A hand-operated vacuum gate valve needs the flat wall that closes one broad side of its case and surrounds the valve seat, with 1e-8 mbar inside, room air outside and bakes at 150 °C; 400 are wanted a year. Measured from the port axis and the wall's inner face, two edge bands form a case 101.6 mm wide, 95.6 mm inside, closed at 42.5 mm with 6 mm outside corners, and the open end goes to the floor of a socket at 141.5 mm, which is 102.4 mm wide, has 2.4 mm corner radii and gives 3.4 mm of depth. A port flange enters from outside with a 78.5 mm spigot ending 1 mm below the inner face, its 74 mm seat stands 0.5 mm above that face, and a 77 mm gate closes on it, on a carriage whose wheels run 39.1 to 45.6 mm either side of the axis.

The wall must carry 1 bar over a 95.6 mm span and keep the seal weld out of the way of gate and wheels. I laser cut it from 3 mm 304 sheet, 184 x 101.6 mm. Taken as a clamped strip, it sees 0.1 × 95.6² / (2 × 3²) = 51 MPa, and it fits the 3.4 mm socket.

The hole is 78.7 mm, 0.1 mm clear of the spigot all round. Round the 74 mm seat it leaves a trough (78.7 − 74) / 2 = 2.35 mm wide and 1 mm deep, where the weld can lie below the inner face. A bead standing proud there would lie under the gate's rim and touch the wheels, whose inner edges pass 39.1 mm from the axis, just inside the hole's 39.35 mm radius.

The closed end has the bands' 6 mm corners. The long outer edges are rounded to 2 mm, because sharp ones would foul the socket's 2.4 mm corners.

The model, in build123d:

```python
"""Seat wall."""

from build123d import *

SEAT_SPIGOT_D = 78.5
WELD_FIT = 0.1
CASE_W = 101.6
CASE_R = 2
WALL, BEND_R = 3, 3
END_X, BODY_X = -39.5, 138.5  # inside of the end wall, back of the body flange
SOCKET_H = 3
CASE_FROM, CASE_TO = END_X - WALL, BODY_X + SOCKET_H
ON_BASE = (Align.CENTER, Align.CENTER, Align.MIN)


def case_outline(inset=0):
    """The case seen along the port axis, open toward the bonnet."""
    with BuildSketch() as outline:
        with Locations((CASE_TO, 0)):
            Rectangle(CASE_TO - CASE_FROM - inset, CASE_W - 2 * inset, align=(Align.MAX, Align.CENTER))
        fillet(outline.vertices().group_by(Axis.X)[0], BEND_R + WALL - inset)
    return outline.sketch


spigot_d = SEAT_SPIGOT_D

with BuildPart() as wall:
    Box(2 * CASE_TO, CASE_W, WALL, align=ON_BASE)
    fillet(wall.edges().filter_by(Axis.X).group_by(Axis.Z)[-1], CASE_R)
    extrude(case_outline(), WALL, mode=Mode.INTERSECT)
    Hole((spigot_d + 2 * WELD_FIT) / 2)

result = wall.part
```
